Design the ring that joins tyre, magnets and covers in an outer-rotor wheel motor. Heights run from its middle; the chassis side is positive.

- Twenty arc magnets, 9.5 mm wide and 2.45 mm thick, are glued inside from -22 to 8. Their backs lie at 34.95 mm radius, and the ring closes their magnetic circuit.
- A plastic comb 1.5 mm thick lies against each end of the magnets. The first one in, from 8 to 9.5, needs a stop.
- Covers sit on the end faces at -29 and 29. Their spigots are 69.95 mm across at the negative end and 67.95 mm at the positive end, each 5 mm long with an O-ring.
- Six M3 x 8 screws hold each cover, on a 77 mm circle, and reach 4.75 mm into the ring.
- A rubber tyre is vulcanised on the outside and passes on 250 N and 6 N m.
- The air gap inside the magnets is only 0.5 mm.
- 20,000 a year.

The ring must conduct flux, so it is mild steel, turned from tube. Both spigot seats and the magnet seat are cut in one chucking, because any offset between them eats into the 0.5 mm gap.

The bore is 70 mm from the negative end up to 9.5 mm, then 68 mm. That step stops the first comb, and everything goes in from one side.

Outside, the ring is 83 mm across, with a 78 mm waist 29 mm long that keys the tyre sideways. The waist leaves 4 mm of steel behind the magnets. Half of a magnet's flux, from 4.75 mm of its width, turns through those 4 mm, so the steel sees about 1.2 times the gap's density, well short of saturation.

The M3 holes are tapped 7 mm deep and drilled to 9 mm. They end just before the ramp to the waist begins, where the wall thins. Phosphate prepares the surface for rubber and glue.

CAD program (build123d, mm):

```python
"""Rotor ring."""

import math
from build123d import *

LEAD_IN = 0.4  # width of the chamfer at each end of the bore; it is twice as long
TYRE_W = 64
FLANGE_T = 3
SCREWS, SCREW_CIRCLE, SCREW_ANGLE = 6, 77, 30
SCREW_D = 3
RING_D, RING_L = 83, TYRE_W - 2 * FLANGE_T
RING_BORE, RING_STEP_BORE = 70, 68  # the first comb stops on the step
BED_D, BED_L, BED_RAMP = 78, 29, 5  # the tyre is keyed into this bed
M3_DRILL = 2.5
TAP_DEPTH = 7
DRILL_DEPTH = 9
COMB_T = 1.5
CORE_END = 8  # the magnets' positive end, where the first comb begins
RING_STEP = CORE_END + COMB_T


def outline(*corners):
    """A flat face through corners (x, y), or (x, y, radius) where they are rounded."""
    with BuildSketch() as face:
        with BuildLine():
            Polyline(*[corner[:2] for corner in corners], close=True)
        make_face()
        for x, y, radius in (corner for corner in corners if len(corner) == 3):
            fillet(face.vertices().sort_by_distance((x, y, 0))[0], radius)
    return face.sketch


def section(*corners):
    """Half of a round piece's section, through corners (radius, z)."""
    return Plane.XZ * outline(*corners)


def drafted(depth, degrees):
    return depth * math.tan(math.radians(degrees))


def tyre_bed():
    """The outside of the rotor ring, from one end to the other."""
    half = [(BED_D / 2, BED_L / 2), (RING_D / 2, BED_L / 2 + BED_RAMP), (RING_D / 2, RING_L / 2)]
    return [(r, -z) for r, z in reversed(half)] + half


def tapped_m3():
    """A blind M3 hole from z = 0 down, with the drill's point."""
    r, core = SCREW_D / 2, M3_DRILL / 2
    with BuildPart() as hole:
        revolve(section((0, 0), (r, 0), (r, -TAP_DEPTH), (core, -TAP_DEPTH), (core, -DRILL_DEPTH), (0, -DRILL_DEPTH - drafted(core, 20))), Axis.Z)
    return hole.part


end, bore, step, hole = RING_L / 2, RING_BORE / 2, RING_STEP_BORE / 2, tapped_m3()
with BuildPart() as ring:
    revolve(section(*tyre_bed(), (step + LEAD_IN, end), (step, end - 2 * LEAD_IN), (step, RING_STEP), (bore, RING_STEP),
                    (bore, 2 * LEAD_IN - end), (bore + LEAD_IN, -end)), Axis.Z)
    with Locations(Location((0, 0, end)), Location((0, 0, -end), (180, 0, 0))):
        with PolarLocations(SCREW_CIRCLE / 2, SCREWS, SCREW_ANGLE):
            add(hole, mode=Mode.SUBTRACT)

result = ring.part
```
